Each front leg of a small drone is hollow and holds a 5 GHz strip antenna. The hollow is open at the top and needs a dark plug.
- Hollow: 4.4 (x, outward) by 5.2 (y), corner radius 0.4, centred on the datum. The plug's top lies at z 0, and the leg's rim 0.3 above it.
- The leg's outer wall (+x) is notched 4.2 wide, down to z −1.1, so the plug's edge shows there.
- The antenna's upper end is at z −5.7 and must stay free. So must its lead, 0.8 thick, which rises from there at y 0 and leaves under the plug through a slot in the −x wall, 1.4 wide, with its floor at z −2.4.
- The plug must let radio waves pass and stay in through hard landings.
- 120,000 a year.

A metal or carbon-filled plug would disturb the antenna, so this is plain black ABS, moulded and glued in.

The lid is 4.25 x 5.05 x 1 mm, which leaves 0.075 mm a side: close enough to look shut, with room for a film of glue. A lid only 1 mm thick would tilt easily in the hollow and offers little to bond. I therefore add two tongues, 4.2 mm long and 1 mm thick, along the walls at ±y. They reach down to z −2.8, steady the plug in all four directions and add glued area, and they end 2.9 mm above the antenna. The antenna's lead passes through the 3 mm between them.

Tongues of 3.2 mm would stand 0.6 mm off the walls at ±x and wouldn't square the plug up that way. These end 0.1 mm off them, with their corners rounded like the hollow's.

The hollow has no ledge that sets the plug's height. Set 0.6 mm too deep, the lid would clamp the lead against the floor of its slot. On the +x side I therefore add a lip, 2.6 mm wide and 0.6 mm thick, which reaches 0.5 mm over the floor of the leg's notch; the wall is 1.1 mm thick there. Pressed down over the lip until it rests, the plug has its top at z 0 and needs no setting tool. The gaps still let it tip by about 5°. Its −x edge then sinks 0.4 mm, which is short of the lead.

The top edge on the +x side shows in the leg's notch, so it gets a 0.25 mm chamfer. As the corners are rounded, the chamfer runs on round the whole top edge, and the joint opens to about 0.33 mm at the surface. The mould parts under the lid and its lip.

CAD program (OpenSCAD, mm):

```openscad
// Leg insert.
// The dark plug over the antenna, about the middle of the leg's hollow.

$fn = 96;

SIDES = [1, -1];  // +y, -y
DRAFT = 1.0;
LEG_HOLE = [10.4, 14.8, 5.2];

width = LEG_HOLE[2];
half = (LEG_HOLE[1] - LEG_HOLE[0]) / 2;
radius = 0.4;
plate = [2 * half - 0.15, width - 0.15, 1];
edge_chamfer = 0.25;
prong = [2 * half - 0.2, 1];
prong_end = -2.8;
eps = 0.01;

// A w by h block with rounded corners. Its sides lean as the corner radius goes from r1 to r2.
module rounded_block(w, h, bottom, top, r1 = radius, r2 = radius) {
    hull()
        for (x = [-1, 1], y = [-1, 1])
            translate([x * (w / 2 - radius), y * (h / 2 - radius), bottom])
                cylinder(h = top - bottom, r1 = r1, r2 = r2);
}

module plug_plate() {
    hull() {
        rounded_block(plate.x, plate.y, -plate.z, -edge_chamfer);
        rounded_block(plate.x, plate.y, -edge_chamfer, 0, r2 = radius - edge_chamfer);
    }
}

// Narrows by the draft on its way down from the plate.
module plug_prong() {
    rounded_block(prong.x, prong.y, prong_end, -plate.z + eps,
                  r1 = radius - (-plate.z - prong_end) * tan(DRAFT),
                  r2 = radius + eps * tan(DRAFT));
}

module leg_insert() {
    union() {
        plug_plate();

        for (side = SIDES)
            translate([0, side * (width / 2 - 0.6), 0])
                plug_prong();

        // the lip rests on the floor of the leg's notch and sets the height
        translate([half - 0.3, -1.3, -1.1])
            cube([0.8, 2.6, 0.6]);
    }
}

leg_insert();
```
